- Closes the contact chamber of a 250 V switch block and separates the wires of its poles.
- Datum (x, y, z), mm: x, z from the operating pin's axis; y from the switch's mounting centre toward its rod.
- Case: 22 wide, y -7.5 to 19.5, seat z 1.65; side ledges 0.6 deep at z 0.7, y 8.1 to 11.7.
- Case's terminal towers, x ±4.3 to ±11: front y -6.5 to 2.5, top z 3.5; rear y 9.1 to 19.5, top z 7.5, from y 17 on 8.4, but open over the strip's bend at x ±5.9 to ±9.1, as far as y 18.6. Outside x ±9.2 a wall, top z 6.1, runs from the rear tower forward to y 7.6.
- Pin: 3 square, sliding along y.
- Contact bridge: x ±9.3, top z 4.1, between fixed contacts at y 3.4 and 7.6.
- Terminal strips at x ±7.5, tops z 3.6 (front) and 7.6 (rear), may lift 0.05 at most.
- Their screws, at y -2 and 14, are driven from above; wires to 1.25 mm² must not enter the chamber.
- Base rim beside the case: z -3.7, curving up to 50° round y 12.5, gasket 1.5 high.
- Switch cover: inside x ±12.5, ceiling z 13.4.
- Dry, -15 to 70 °C.
- 200,000 a year.

The case has a ledge on each side, so the lid snaps on. Polycarbonate insulates and bends without cracking; this grade is flame-retardant and left clear.

- **Hooks:** each is a tongue of the 1.3 mm side wall, freed by two 1 mm slits. It spreads about 0.4 mm over a length of 7.2 mm: 1.5 x 1.3 x 0.4 / 7.2² = 1.5 % strain, which polycarbonate takes.
- **Decks:** a floor 1.1 mm thick covers the pin with 0.15 mm to spare. A raised deck clears the bridge by the same amount.
- **Wire stop:** the deck's front wall stands between the front terminals and the contacts. With the lid on its seat, its lower edge meets the front strips at z 3.6, and two ribs meet the bends of the rear strips at z 7.56. The hooks lie only 0.03 mm under the case's ledges: with 0.1 mm there and 0.05 mm over the strips, these could lift 0.15 mm and more, not the 0.05 mm allowed. The lid can also tip on its rear end, 11.3 mm behind the hooks' front edges and 18.1 mm behind the wall, so the front strips can lift 0.03 x 18.1 / 11.3 = 0.048 mm, and the rear ones less. So small a play is set in the mould: its hooks are cut 0.1 mm low, and raised to suit the first lids and cases.
- **Barriers:** a middle rib parts the left and right terminals, and forks toward the rear.
- **Outline:** the sides are 24.8 mm apart outside and cut away over the climbing rim.

CAD program (build123d, mm):

```python
"""Lid. z = 0 is the switch's mounting face, 10.2 below the pin's axis."""

from math import radians, tan
from build123d import *

SIDES = (-1, 1)
DRAFT = 1
SLIM_DRAFT = 0.6
PLAY = 0.1
RUNNING = 0.15  # a side, where moulded pieces guide
FAR = 60  # beyond every piece of the body
AXIS_Z = 10.2  # rod, plunger and pin above the mounting face
BASE_H = 21
RIM_Z, RIM_KNEE, RIM_ANGLE, RIM_R = 6.5, 12.5, 50, 15
TERMINAL_X = 7.5
NO_Y = 14
NC_Z = 13
NO_Z = 17
STRIP_T = 0.8
STRIP_R = 0.7
PAD = 6
LEG_W = 3.4
CONTACT_H = 0.8
GAP = 0.5  # at each of the two breaks
BRIDGE_Z = (-2, 4.1)
BRIDGE_T = 0.5
NC_FACE = 3.4
BRIDGE_Y = NC_FACE + 2 * CONTACT_H + BRIDGE_T / 2
NO_FACE = BRIDGE_Y + BRIDGE_T / 2 + 2 * CONTACT_H + GAP
TANG_REACH = PAD / 2 + STRIP_R + STRIP_T
PIN_W = 3
CHANNEL = PIN_W / 2 + RUNNING
CASE_X = 11
CASE_Y = (-7.5, 19.5)
SEAT_Z = AXIS_Z + CHANNEL
CHAMBER_Y = (NC_FACE - STRIP_T - STRIP_R, 10.2)
TOWER_X = 4.3
SHROUD_H = 1.6  # a wall round each NO tang, toward the earthed base
SHROUD_Z = NO_Z + SHROUD_H
LATCH_Y, LATCH_Z, LATCH_END, BARB, BARB_LAND = (8.6, 11.2), 10.8, 9.6, 0.5, 0.3
SLIT, SLIT_Z = 1, 18  # they let the latch bend
LID_WALL, LID_DECK, LID_R = 1.3, 1.1, 0.8
LID_X, LID_Y = CASE_X + PLAY + LID_WALL, (CASE_Y[0] - PLAY - LID_DECK, 19.9)
LID_TOP, LID_LOW, LID_STEP_Y, SKIRT_Z, SKIRT_Y, LID_CLEAR = 22, 19.5, 2.6, 10, -1, 1.7
DECK_Z, DECK_Y, SPINE_X, SILL_Y = 16.3, (1.8, NO_FACE - PLAY), TOWER_X - PLAY, -6.7
PROW_X, PROW_Y, FORK_X, FORK_Y, CROTCH = 1.2, (-8, -5), 3.4, 8.6, 0.5
EAR_X, EAR_Z = (7, 9.5), 22.8
KEEPER_Y, KEEP, BEND_FALL = 17.3, 0.03, 0.04  # ribs of the lid, the hooks' play under the case's ledges, and how far the NO strips' bends have fallen at the ribs


def block(x, y, z, r=0, draft=SLIM_DRAFT):
    """A block between two x and two y at the first z; it narrows toward the second."""
    with BuildPart() as part:
        with BuildSketch(Plane((sum(x) / 2, sum(y) / 2, z[0]), (1, 0, 0), (0, 0, z[1] - z[0]))) as plan:
            Rectangle(abs(x[1] - x[0]), abs(y[1] - y[0]))
            if r:
                fillet(plan.vertices(), r)
        extrude(amount=abs(z[1] - z[0]), taper=draft)
    return part.part


def about(half, middle=0):
    return middle - half, middle + half


def under_rim(lift=0, top=BASE_H):
    """All that lies under the sealing rim, when that is raised square to itself by lift."""
    knee, z = RIM_KNEE - lift * tan(radians(RIM_ANGLE / 2)), RIM_Z + lift
    with BuildPart() as part:
        with BuildSketch(Plane.YZ) as side:
            Polygon((-FAR, -FAR), (FAR, -FAR), (FAR, top), (knee + (top - z) / tan(radians(RIM_ANGLE)), top), (knee, z), (-FAR, z), align=None)
            fillet(side.vertices().sort_by_distance((knee, z, 0))[0], RIM_R - lift)
        extrude(amount=FAR, both=True)
    return part.part


def lid_rooms():
    """What the lid's right half leaves free from below: for the rising rim, beside the latch, over the contacts and the bridge, and over NC strip, shroud and NO tang."""
    tower, stop = (SPINE_X, LID_X - LID_WALL), DECK_Y[0] + LID_DECK  # the deck's front wall stops the NC wire
    return [
        under_rim(LID_CLEAR) & block((CASE_X - PLAY, FAR), (0, FAR), (SEAT_Z, FAR)),
        *[block((CASE_X - BARB, FAR), (y, y + way * SLIT), (SEAT_Z, SLIT_Z)) for y, way in zip(LATCH_Y, SIDES)],
        block(tower, (stop, NO_FACE), (SEAT_Z, DECK_Z - LID_DECK)),
        block((-1, TERMINAL_X), (stop, CHAMBER_Y[1]), (SEAT_Z, AXIS_Z + BRIDGE_Z[1] + RUNNING), draft=DRAFT),
        block(tower, (DECK_Y[0] - PLAY, stop + PLAY), (SEAT_Z, NC_Z + STRIP_T)),
        block(tower, (NO_Y + TANG_REACH - PLAY, CASE_Y[1] + PLAY), (SEAT_Z, SHROUD_Z + PLAY)),
        block(about(LID_WALL, TERMINAL_X), (KEEPER_Y - PLAY, CASE_Y[1]), (SEAT_Z, NO_Z + STRIP_T - BEND_FALL)),
    ]


inside, floor = LID_X - LID_WALL, SEAT_Z + LID_DECK
catch = LATCH_Z + PLAY - KEEP  # the case's ledges lie at LATCH_Z + PLAY
front, back = LID_Y
with BuildPart() as lid:
    # the right half: side wall with its latch
    add(block((inside, LID_X), LID_Y, (SEAT_Z, LID_TOP)))
    add(block((0, FAR), (-FAR, LID_STEP_Y), (LID_TOP, LID_LOW), draft=15), mode=Mode.SUBTRACT)
    add(block((FORK_X - LID_WALL / 2, LID_X), (back - LID_WALL, back), (SEAT_Z, LID_TOP)))
    add(block(EAR_X, (back - LID_WALL, back), (SEAT_Z, EAR_Z)))
    # behind the case's shroud: an apron that overlaps it, and a rib over the NO tang
    add(block((FORK_X, CASE_X - PLAY), (CASE_Y[1] + PLAY, CASE_Y[1] + PLAY + LID_DECK), (SEAT_Z, SHROUD_Z + LID_WALL)))
    add(block(about(LID_WALL / 2, TERMINAL_X), (KEEPER_Y, back - LID_WALL / 2), (SEAT_Z, LID_TOP)))
    add(block((inside, LID_X), (front, SKIRT_Y), (SEAT_Z, SKIRT_Z), draft=0))
    with BuildSketch(Plane.XZ.offset(-LATCH_Y[1])):
        Polygon((LID_X, SEAT_Z), (inside, SEAT_Z), (inside, catch), (inside - BARB, catch), (inside - BARB, catch - BARB_LAND), (inside, LATCH_END), (LID_X, LATCH_END), align=None)
    extrude(amount=LATCH_Y[1] - LATCH_Y[0])
    # decks over the contact chamber, and the sill at the cable end
    add(block((-1, LID_X - LID_WALL / 2), DECK_Y, (SEAT_Z, DECK_Z)))
    add(block((-1, TERMINAL_X - LEG_W / 2 - PLAY), (LID_STEP_Y, NO_FACE + STRIP_T + STRIP_R - PLAY), (SEAT_Z, DECK_Z)))
    add(block((-1, LID_X), (front, SILL_Y), (SEAT_Z, floor)))
    add(block((-1, LID_X), (front, front + LID_DECK), (SEAT_Z, SKIRT_Z), draft=0))
    add(block((-1, SPINE_X), LID_Y, (SEAT_Z, floor)))
    add(block((-1, SPINE_X), (LID_STEP_Y, CHAMBER_Y[1] + LID_WALL), (SEAT_Z, DECK_Z)))
    # barriers between the poles: prow, middle rib and fork
    (nose, cheek), rail, mitre = PROW_Y, SPINE_X - LID_WALL, LID_WALL * tan(radians(45 / 2))
    for top, outline in (
        (DECK_Z, [(-1, nose), (PROW_X, nose), (SPINE_X, cheek), (SPINE_X, LID_STEP_Y), (rail, LID_STEP_Y), (rail, cheek + mitre), (PROW_X - mitre, nose + LID_WALL), (-1, nose + LID_WALL)]),
        (LID_TOP, [(-1, LID_STEP_Y), (LID_WALL, LID_STEP_Y), (LID_WALL + CROTCH, FORK_Y), (FORK_X + LID_WALL / 2, back), (FORK_X - LID_WALL / 2, back), (CROTCH, FORK_Y), (-1, FORK_Y)]),
    ):
        with BuildSketch(Plane.XY.offset(SEAT_Z)):
            Polygon(*outline, align=None)
        extrude(amount=top - SEAT_Z, taper=SLIM_DRAFT)
    add(block(about(LID_WALL / 2), (nose + mitre, DECK_Y[1]), (SEAT_Z, LID_LOW)))
    add(lid_rooms(), mode=Mode.SUBTRACT)
    add(block(about(LID_X), (front, FAR), (0, FAR), LID_R, 0), mode=Mode.INTERSECT)
    split(bisect_by=Plane.YZ)
    mirror(about=Plane.YZ)

result = lid.part
```
